On top of a gantry's cross beam a cable chain, 73 mm wide over its pins, rolls to and fro and needs a floor with guidance at both sides. Between their side plates its links stay 2.5 mm above that floor. Measure along the beam from the gantry's middle. The chain's fixed end reaches to 304 mm on the right, held on the centreline by screws at 276 and 285 mm; at the left the loop rolls out to about 300 mm. The beam's top runs from −306 to 328 mm. Cables enter the fixed end from behind, between 273 and 298 mm. The floor rests on a strip 46 mm wide; behind it a carriage passes 2 mm below, so nothing may hang down there. The load is the chain and its cables, about 1 kg. Some of the cables carry 230 V, so the tray must be earthed to the beam. The tray is in plain view. One hundred a year.

A long channel with little load is sheet work: 2 mm 5052-H32, laser-cut, bent along both sides and powder coated white, as it is seen. Round the hole at −270 mm a seat 10 mm across is masked and stays bare on top, for the toothed washer that earths the tray to the beam through its screw.

It is 608 mm long, from the fixed end's edge to just past the loop's furthest roll. Outside it measures 80 mm, so inside there are 76 mm and the chain has 1.5 mm at each side. Walls 22 mm high guide the lower run and stiffen the floor, which spans 17 mm beyond the strip at each edge.

The back wall stops at 262 mm, 11 mm before the cables come in, so they don't rub on an edge. The front wall runs the full length.

Four holes on the centreline, over the strip, hold the tray to the beam, and two more let the chain's own screws through. All heads are on top, which leaves the underside flat above the carriage. The beam screws are M4 with button heads 2.2 mm high, which pass under the chain's links. On its washer the one at −270 mm stands 3 mm high, but there the chain has already lifted off the floor. The walls' free corners are rounded to 2 mm. So is the floor's back corner at the right end: the cut-away wall bares it, and rounding the walls alone would leave it square.

The model, in build123d:

```python
"""Chain tray."""

from typing import NamedTuple
from build123d import *

FIXED_HOLES = (22, 31)
Y_CHAIN_FIXED = 254
TRAY_L, TRAY_W, TRAY_H, TRAY_SCREWS = 608, 80, 22, (-270, -100, 50, 200)
TRAY_WALL_END = 262
THIN = 2
CORNER_R = 2
THREAD_PITCH = {3: 0.5, 4: 0.7, 5: 0.8, 6: 1, 10: 1}
CLEARANCE = {3: 3.4, 4: 4.5, 5: 5.5, 6: 6.6}
COUNTERBORE = {4: 8, 5: 10, 6: 11}
COUNTERSINK, REAM_BEVEL = {3: 6.8, 4: 9}, 0.3
SIDES = (-1, 1)
UP = (0, 0, 1)
HANGING = (Align.CENTER, Align.CENTER, Align.MAX)


class Holes(NamedTuple):
    """A pattern of like holes: their mouths, and the way that their face looks."""
    kind: str  # drill, tap, ream, counterbore or countersink
    size: float  # the diameter, or the screw's size for tap, counterbore and countersink
    depth: float
    face: tuple
    mouths: list
    through: bool = True
    sink: float = 0


def facing(point, way):
    return Plane(origin=point, z_dir=way).location


def rounded(corners):
    """A face through corners (x, y) or (x, y, radius)."""
    with BuildSketch(mode=Mode.PRIVATE) as sketch:
        Polygon(*[c[:2] for c in corners], align=None)
        for x, y, radius in (c for c in corners if len(c) == 3):
            fillet(sketch.vertices().sort_by_distance((x, y, 0))[0], radius)
    return sketch.sketch


def cut_holes(patterns):
    for h in patterns.values():
        with Locations(*[facing(mouth, h.face) for mouth in h.mouths]):
            d = CLEARANCE[h.size] if h.kind.startswith("counter") else h.size
            Cylinder(d / 2, h.depth, align=HANGING, mode=Mode.SUBTRACT)
            if h.kind == "counterbore":
                Cylinder(COUNTERBORE[h.size] / 2, h.sink, align=HANGING, mode=Mode.SUBTRACT)
            if h.kind == "countersink":
                Cone(d / 2, COUNTERSINK[h.size] / 2, (COUNTERSINK[h.size] - d) / 2, align=HANGING, mode=Mode.SUBTRACT)
            if h.kind == "ream":
                Cone(d / 2, d / 2 + REAM_BEVEL, REAM_BEVEL, align=HANGING, mode=Mode.SUBTRACT)
            if h.kind in ("tap", "ream") and not h.through:
                Cylinder(pilot(h)[0] / 2, pilot(h)[1], align=HANGING, mode=Mode.SUBTRACT)


def pilot(h):
    """Diameter and depth of the drilled hole that a tap or reamer follows."""
    if h.kind == "tap":
        return h.size - THREAD_PITCH[h.size], h.depth + 2 * THREAD_PITCH[h.size]
    return round(h.size) - 0.2, h.depth + 1


def round_corners(builder, places):
    fillet([builder.edges().sort_by_distance(place)[0] for place in places], CORNER_R)


TRAY_HOLES = {
    "beam": Holes("drill", CLEARANCE[4], THIN, UP, [(x, 0, THIN) for x in TRAY_SCREWS]),
    "chain": Holes("drill", CLEARANCE[4], THIN, UP, [(Y_CHAIN_FIXED + x, 0, THIN) for x in FIXED_HOLES]),
}

side = TRAY_W / 2
with BuildPart() as tray:
    with BuildSketch(Plane.YZ):
        add(rounded([(-side, 0, 2 * THIN), (side, 0, 2 * THIN), (side, TRAY_H), (side - THIN, TRAY_H),
                     (side - THIN, THIN, THIN), (THIN - side, THIN, THIN), (THIN - side, TRAY_H), (-side, TRAY_H)]))
    extrude(amount=TRAY_L / 2, both=True)
    with Locations((TRAY_WALL_END, side - 3 * THIN, 0)):
        Box(TRAY_L, TRAY_W, TRAY_H, align=Align.MIN, mode=Mode.SUBTRACT)
    round_corners(tray, [(TRAY_L / 2, side - 3 * THIN, THIN / 2),  # the floor's corner that the cut-away wall bares
                         *[(x, k * (side - THIN / 2), TRAY_H) for k, end in zip(SIDES, (TRAY_L / 2, TRAY_WALL_END)) for x in (-TRAY_L / 2, end)]])
    cut_holes(TRAY_HOLES)

result = tray.part
```
